The on-off control of a drone's transmitter is a thumb slider in a sunk well. It works a slide switch on the board below. Heights in mm from the well's floor; y is the direction of travel, from the slider's centre when off.

- Well: 18.6 wide, from y -19 to 22, sunk 2 below the case's face. Its floor is 1.5 thick.
- Slot through the floor: 7.1 wide, from y -3.5 to 8.5.
- Switch stem: 2.4 square, tip at -4.5, centred on the slider, travel 5.
- A push-on clip for a 6 mm stud, 15.3 across and 0.25 thick, is available for use under the floor.
- It must not lift out, and it must be found and moved by feel.
- The slot must stay covered in both positions.
- 30,000 a year, black.

To cover a slot from -3.5 to 8.5 in both positions, the plate must reach well past each end. At 29 mm long it spans -14.5 to 14.5 when off and ends at 19.5 when on, inside the well. It is 17.4 mm wide, with 0.6 mm of play at each side.

The plate is 2.6 mm thick and runs 0.2 mm above the floor. That leaves its chamfered top 0.8 mm above the case, and three small ribs give the thumb a hold.

A round hub goes down through the slot. It tapers by 1 degree a side for the mould and is sized to be 6 mm across just where the clip sits, 0.3 mm under the floor. The hub's end has a square socket 3.5 mm deep, with four crush ribs that take up the tolerance of the stem. Above the socket the hub is cored, which keeps its middle from sinking. One ABS moulding does it all.

CAD program (build123d, mm):

```python
"""Power slider. The well's floor is at z = 45."""

import math
from build123d import *

DRAFT = 1
SLIDER = (17.4, 29)
SLIDER_FLOOR = 45
TACT_STEM_D = 3.4
STEM_TOP = 40.5
SLIDE_STEM = 2.4
SOCKET_DEPTH, RIB_R, RIB_GRIP, KEY_HUB_D = 3.5, 0.25, 0.1, 7  # the socket for the switch's stem, and its crush ribs
FLANGE_PLAY = 0.3
RETAINER = (15.3, 6, 0.25)
UP = (Align.CENTER, Align.CENTER, Align.MIN)
CUT = Mode.SUBTRACT


def tan(degrees):
    return math.tan(math.radians(degrees))


def oblong(x0, x1, y0, y1):
    return [(x0, y0), (x1, y0), (x1, y1), (x0, y1)]


def moved_in(points, z, inset):
    """The corners of a level polygon whose sides are moved in by inset."""
    corners = [Vector(p[0], p[1], z) for p in points]
    if sum(a.cross(b).Z for a, b in zip(corners, corners[1:] + corners[:1])) < 0:
        corners.reverse()
    inward = [Vector(0, 0, 1).cross(b - a).normalized() for a, b in zip(corners, corners[1:] + corners[:1])]
    return [p + (m + n) * (inset / (1 + m.dot(n))) for p, m, n in zip(corners, inward[-1:] + inward, inward)]


def drafted(points, z0, z1, draft, inset=0):
    """A prism on a polygon at z0 whose sides lean in on their way to z1."""
    low, high = moved_in(points, z0, inset), moved_in(points, z1, inset + abs(z1 - z0) * tan(draft))
    sides = [(low[k - 1], low[k], high[k], high[k - 1]) for k in range(len(low))]
    return Solid(Shell([Face(Wire.make_polygon(corners)) for corners in (low, high, *sides)]))


def pin(d, tip, root, mode=Mode.ADD, draft=DRAFT):
    """A boss or cored hole along z at the current places: d across at its tip, wider toward its root."""
    radii = [d / 2, d / 2 + abs(root - tip) * tan(draft)]
    with Locations((0, 0, min(tip, root))):
        if draft:
            Cone(*(radii if tip < root else radii[::-1]), abs(root - tip), align=UP, mode=mode)
        else:
            Cylinder(d / 2, abs(root - tip), align=UP, mode=mode)


def pad(length, width, root, tip, radius=0, mode=Mode.ADD, draft=DRAFT):
    """A drafted block along z at the current places, of this size at its root."""
    block = drafted(oblong(-length / 2, length / 2, -width / 2, width / 2), root, tip, draft)
    add(block.fillet(radius, block.edges().group_by(Axis.Z)[1]) if radius else block, mode=mode)


def stem_socket(size, mouth, floor, square=False):
    """A socket along z whose four crush ribs grip a stem of this size."""
    with BuildSketch(Plane.XY.offset(mouth)) as socket:
        Rectangle(size + 0.1, size + 0.1) if square else Circle(size / 2 + 0.05)
        with PolarLocations(size / 2 - RIB_GRIP + RIB_R, 4):
            Circle(RIB_R, mode=CUT)
    extrude(socket.sketch, floor - mouth, mode=CUT)


def stem_hub(roof, square=False, d=KEY_HUB_D):
    """The slider's hub, down from the plate's underside at roof, with the socket that is pressed on the switch's stem."""
    stem = SLIDE_STEM if square else TACT_STEM_D
    pin(d, STEM_TOP - SOCKET_DEPTH, roof + 0.2)
    stem_socket(stem, STEM_TOP - SOCKET_DEPTH, STEM_TOP, square)
    pin(stem - 0.8, roof, STEM_TOP, CUT)


RETAINER_Z = SLIDER_FLOOR - 1.5 - FLANGE_PLAY - RETAINER[2]

low = SLIDER_FLOOR + 0.2
with BuildPart() as slider:
    pad(*SLIDER, low, low + 2.6, 1.5)
    chamfer(slider.faces().sort_by(Axis.Z)[-1].edges(), 1)
    with Locations((0, 7)), GridLocations(0, 2.4, 1, 3):
        pad(9, 1.2, low + 2.5, low + 3.2, draft=10)
    stem_hub(low, True, RETAINER[1] - 2 * (RETAINER_Z - STEM_TOP + SOCKET_DEPTH) * tan(DRAFT))

result = slider.part
```
